Drive wheel for a toy robot's foot, taking its torque from a spring-loaded gear beside it.

Positions run outward along the axle from the foot's middle plane.
- Axle: 2 mm, knurled from 0.4 to 5.4, with a cone below it that grows to 2.6 at -0.7. The wheel must be fast on it.
- Gear: its face at -1.4 has six dogs, 0.8 high, from 3.2 to 5.3 mm radius, with 45° flanks. It is pressed outward and must ratchet at about 40 mN·m.
- Tyre: soft, 24 mm tread, from 5.5 to 9.7, bore 19 with a groove 0.5 deep round its middle.
- A fixed wall from 3.3 to 4.6 comes within 6.4 mm of the axle's centre. Another starts at 10.5.
- Load: up to 55 N on the tread when the toy is pressed down.

200,000 a year.

The tyre and the gear lie on opposite sides of a fixed wall, so the wheel needs a neck that reaches past it. I make that neck a cup of 5.7 mm radius, which clears the wall by over 0.5 mm and is just wide enough to carry the dogs on its end. They match the gear's: six, 0.8 high, with 45° ramps.

Nylon is tough, holds a press fit and wears well against the dogs. The bore is 1.97 mm on the knurled 2 mm axle, and its flared mouth seats on the axle's cone, which sets the wheel's place.

The rim is 19.6 mm across, so the tyre is stretched by 0.6, and a bead in its groove keeps it from walking off. A 1.4 mm web joins rim and cup; 55 N there is only a few MPa. The cup's floor has more to bear: the tread's middle stands 7.2 mm outward of it, so 55 N bends it with about 400 N·mm. At the web's 1.4 mm that would give about 50 MPa where the floor meets the hub, and moist nylon yields at about 45. So I make the floor 2 mm, thickened into the cup, which brings this down to about 24 MPa. The hub runs out to 10.2, past the tyre, so that it meets the outer wall first and the soft tyre never rubs.

CAD program (CadQuery, mm):

```python
"""Wheel. A cup reaches in to the output gear and carries the coupling's dogs. The hub stands proud of the tyre, which so stays clear of the wall; a bead keeps the tyre on."""

import math
import cadquery as cq

CUP_FLOOR = 2  # the tread's load bends it, from further out
SHAFT_D = 2
RIM_D = 19
WHEEL_X = (4.9, 10.2)
TYRE_X = (5.5, 9.7)
BEAD = 0.5
OUTPUT_X = (-3.4, -1.4)
DOGS, DOG_RING, DOG_HIGH, DOG_FLANK = 6, (3.2, 5.3), 0.8, 45
DOG_FACE, CUP_R = OUTPUT_X[1] + DOG_HIGH + 0.02, DOG_RING[1] + 0.4
KNURL_TIGHT = 0.03
TYRE_STRETCH = 0.6


def tan(angle):
    return math.tan(math.radians(angle))


def turned(profile):
    """A solid of revolution from (radius, height) corners."""
    return cq.Workplane("XZ").polyline(profile).close().revolve(360, (0, 0, 0), (0, 1, 0))


def face_tooth(ring, z0, z1, roots, tips):
    """A radial tooth on a face; roots and tips are its half widths at the ring's inner and outer edge."""
    under = z0 - math.copysign(0.1, z1 - z0)
    ends = [
        cq.Wire.makePolygon(
            [cq.Vector(r, -root, under), cq.Vector(r, root, under), cq.Vector(r, tip, z1), cq.Vector(r, -tip, z1)],
            close=True,
        )
        for r, root, tip in zip(ring, roots, tips)
    ]
    return cq.Workplane(obj=cq.Solid.makeLoft(ends, True))


def shaft_bore(z0, z1, d):
    """With a lead-in at the lower end."""
    return turned([(0, z0 - 0.1), (d / 2 + 0.3, z0 - 0.1), (d / 2, z0 + 0.45), (d / 2, z1 + 1), (0, z1 + 1)])


def dog(z0, z1):
    """Ramped dog of the slip coupling."""
    middle, slope = [r * tan(90 / DOGS) - 0.01 for r in DOG_RING], tan(DOG_FLANK)
    return face_tooth(
        DOG_RING, z0, z1,
        [m + slope * (DOG_HIGH / 2 + 0.1) for m in middle],
        [m - slope * DOG_HIGH / 2 for m in middle],
    )


def bead(r):
    middle = sum(TYRE_X) / 2
    return [(r, middle - 0.9), (r + BEAD, middle - 0.4), (r + BEAD, middle + 0.4), (r, middle + 0.9)]


end, (t0, t1), r = WHEEL_X[1], TYRE_X, (RIM_D + TYRE_STRETCH) / 2
middle, floor = (t0 + t1) / 2, DOG_FACE + CUP_FLOOR

wheel = turned([
    (0, DOG_FACE), (CUP_R, DOG_FACE), (CUP_R + 0.1, middle - 0.7), (r - 1.4, middle - 0.7),
    (r - 1.3, t0), (r - 0.3, t0), (r, t0 + 0.4), *bead(r), (r, t1 - 0.4), (r - 0.3, t1),
    (r - 1.3, t1), (r - 1.4, middle + 0.7), (CUP_R - 1.1, middle + 0.7), (CUP_R - 1.2, floor),
    (2.3, floor), (2.2, end), (0, end),
])

tooth = dog(DOG_FACE, DOG_FACE - DOG_HIGH)
for k in range(DOGS):
    wheel = wheel.union(tooth.rotate((0, 0, 0), (0, 0, 1), 180 / DOGS + 360 * k / DOGS))

wheel = wheel.cut(shaft_bore(DOG_FACE, end, SHAFT_D - KNURL_TIGHT))

result = wheel
```
